Background: a thumb pushes a square plastic rod into a cylinder inside a toy controller's handle. The rod lies in a channel that is open on the handle's inner side. This part closes the channel and steadies the rod.

From the rod's centreline, and along it from the cylinder's rear pivot:

- Rod 6.75 mm square, sliding 7.5 mm.
- Channel 7.4 mm wide; the handle's inner face is 7.5 mm from the centreline.
- The cylinder's collar ends at 35.1 mm, and the thumb pad works beyond the handle's nose at 48 mm.
- Two ledges to hold on to, 6.9 mm either side of the centreline, facing outward, 7.9 mm beyond the inner face, between 42.2 and 46.4 mm.
- It must come off by hand for a refill, at about 25 N, and go back many times.
- Same part in both handles: 120,000 a year.

It has to open by hand and shut again, which asks for snap arms rather than pressed pegs. ABS does for that if the arms are long enough.

A 2 mm plate lies on the handle's inner face. From it a tongue, 6.8 mm wide, reaches 4 mm into the channel and stops 0.12 mm short of the rod, so the rod slides but can't tip inward. The tongue is cored from behind to even out its walls. The core starts at 38.2 mm and runs out through the raised bar at the collar's end, which leaves 1.6 mm there, against 1.4 to 1.6 mm in the rest of the tongue. A core that started clear of the bar, at 40.4 mm, would leave a lump 3.8 mm thick under it, which would sink and slow the moulding.

Two arms, 1.2 mm thick at the root, pass the nose on either side and hook over the ledges by almost 0.5 mm. Over 7.9 mm of length that bends them by about 1.5 × 1.2 × 0.45/7.9² = 1.3 %. The hooks' catching faces slope so that a pull slides them off: they rise 0.7 mm over 0.55 mm. Each arm presses with 4.2 × 1.2² × 2300 × 0.013/(6 × 7.9) = 3.8 N. A rise of only 0.3 mm would lock at any friction above 0.3/0.55 = 0.55, and ABS on ABS has 0.6 to 0.78, so the pair wouldn't come off at 25 N or at any other pull. The rise of 0.7 mm makes a slope of 0.55/0.7 = 0.79. At a friction of 0.7 the pair lets go at 7.6 × (0.79 + 0.7)/(1 − 0.79 × 0.7) = 25 N, and over the whole range at 20 to 31 N.

Hooks like these would normally need slides. Here two windows in the plate let fingers of the mould reach straight through to form them.

The part in CadQuery (millimetres):

```python
"""Rod guide. Closes the rod's channel from inside, and clicks round the nose. Origin on the rod's centreline at the cylinder's rear pivot; z runs along the rod to the thumb pad, x outward."""

import math
import cadquery as cq

DRAFT = 1.0  # degrees on walls
WALL = 1.4
EDGE = 0.4  # edge break and lead-in
CLAW, CLAW_T, CLAW_BACK = 0.55, 1.3, 0.7  # a snap arm's barb, the arm, and how far its catch slopes back over the barb, so that about 25 N pull the pair off
GRIP_ROD = 7
GRIP_RIM = 35
GRIP_X = 42.5
NOSE_CLAWS = (42.2, 46.4, 6.9)


def slab(y0, y1, z0, z1, root, tip, r=0.8, edge=EDGE, draft=DRAFT):
    """A rounded rectangle extruded along x with draft from root to tip, where it ends in an edge break."""
    way = math.copysign(1, tip - root)
    inset = (abs(tip - root) - edge) * math.tan(math.radians(draft))
    levels = [(root, 0), (tip - way * edge, inset)]
    if edge:
        levels.append((tip, inset + edge))
    sections = []
    for x, inset in sorted(levels):
        section = cq.Sketch().rect(y1 - y0 - 2 * inset, z1 - z0 - 2 * inset)
        if r:
            section = section.vertices().fillet(max(r - inset, 0.15))
        sections.append(section.moved(cq.Location(cq.Vector((y0 + y1) / 2, (z0 + z1) / 2, x))))
    return cq.Workplane("YZ").placeSketch(*sections).loft(ruled=True)


NOSE_CATCH = GRIP_X + 0.4

seat, (first, last, face) = GRIP_RIM - GRIP_X, NOSE_CLAWS
catch = NOSE_CATCH - GRIP_X

guide = (
    slab(-9.2, 9.2, 36.4, 47.6, seat, seat - 2, r=1.4)
    .union(slab(-9, 9, 36.6, 39.4, seat - 1, seat - 3.2, r=1.26))
    .union(slab(-3.4, 3.4, 36.6, 46.8, seat, -GRIP_ROD / 2, r=0.5, edge=0.3))
    .cut(slab(-1.9, 1.9, 38.2, 45.2, seat - 3.4, -GRIP_ROD / 2 - WALL, edge=0))  # runs out through the bar, so that no lump stays under it
)

# a snap arm, its barb toward the middle; the catch slopes, so that a hand pulls it off
inner = face + 0.05
arm = (
    cq.Workplane("XY", origin=(0, 0, first))
    .polyline([
        (seat - 0.5, inner),
        (catch, inner),
        (catch + CLAW_BACK, inner - CLAW),
        (catch + CLAW_BACK + 0.3, inner - CLAW),
        (catch + CLAW_BACK + 1.7, inner + 0.2),
        (catch + CLAW_BACK + 1.7, inner + CLAW_T - 0.15),
        (seat - 0.5, inner + CLAW_T),
    ])
    .close()
    .extrude(last - first)
    .intersect(slab(-10, 10, first, last, seat - 0.5, 4, r=0, edge=0, draft=0.6))
)

# The room through which the mould reaches the barb of a rod guide's claw.
claw_window = slab(face - 1.3, face + 0.17, first - 0.15, last + 0.15, seat - 2.1, catch, r=0, edge=0, draft=0.6)

guide = (
    guide.union(arm)
    .union(arm.mirror("XZ"))
    .cut(claw_window)
    .cut(claw_window.mirror("XZ"))
)

result = guide
```
